- Supports the free ends of four planet pins, and shuts the planets into their carrier. z = 0 is the face on the carrier's posts.
- Posts: M5 threads on a 72 mm circle, at 45, 135, 225 and 315°.
- Pins: 11.98 mm thick, on a 60 mm circle from 0°, reaching z = 4.3 with a 0.8 mm lead at the tip. Up to 1,730 N on each end.
- Planet washers, 22 mm across, run against z = 0.
- The carrier behind turns faster: a 36 mm boss reaches forward to z = 2, and its disc begins at z = 5.5. It may float 0.1 mm sideways and 0.25 mm forward.
- Ring gear outside: 94.5 mm bore.
- Runs in grease. 600 a year.

The next carrier's disc leaves 5.5 mm, so this is a flat plate, 4.76 mm thick, with 0.74 mm to spare, or 0.49 mm when that carrier has floated forward. Nothing may stand proud of it, which is why the screws are countersunk just below the face.

C45 plate is cut by laser to 86 mm outside and 38 mm inside. That gives 4.25 mm to the ring gear and 1 mm round the turning boss.

A laser edge is too rough to locate pins, so their four holes are bored, to 12 mm. The 0.02 mm of play lets the plate slide over all four while still supporting them. Each pin bears on about 3.5 mm behind its lead: 1,730 / (12 × 3.5) = 41 MPa, which needs no hardening.

The part in OpenSCAD (millimetres):

```openscad
// Output back plate.

$fn = 192;

CLEARANCE = 5.5;
MODULE = 1;
SUN_TEETH = 24;  // hobbed and case-hardened, with their flanks not ground
PLANET_TEETH = 36;
ORBIT = MODULE * (SUN_TEETH + PLANET_TEETH) / 2;
PIN_D = 12;
CAGE_D = 86;
POST_CIRCLE = 72;
PLATE_BORE = 38;
HEAD_SUNK = 0.1;
planets = 4;
plate = 4.76;
screw = 5;
eps = 0.01;

// Takes an ISO 10642 head just below the face.
function countersink_d(screw) = 2.24 * screw + 2 * HEAD_SUNK;

// Evenly spaced places, the first at the angle start from +x.
module circle_of(diameter, count, start = 0) {
    for (k = [0 : count - 1])
        rotate([0, 0, start + k * 360 / count])
            translate([diameter / 2, 0, 0])
                children();
}

module countersunk_hole(d, head_d) {
    sink = (head_d - d) / 2;
    translate([0, 0, -eps])
        cylinder(h = plate + 2 * eps, d = d);
    translate([0, 0, plate - sink])
        cylinder(h = sink + eps, r1 = d / 2, r2 = head_d / 2 + eps);
}

difference() {
    linear_extrude(plate)
        difference() {
            circle(d = CAGE_D);
            circle(d = PLATE_BORE);
            circle_of(2 * ORBIT, planets)
                circle(d = PIN_D);
        }
    circle_of(POST_CIRCLE, planets, start = 180 / planets)
        countersunk_hole(CLEARANCE, countersink_d(screw));
}
```
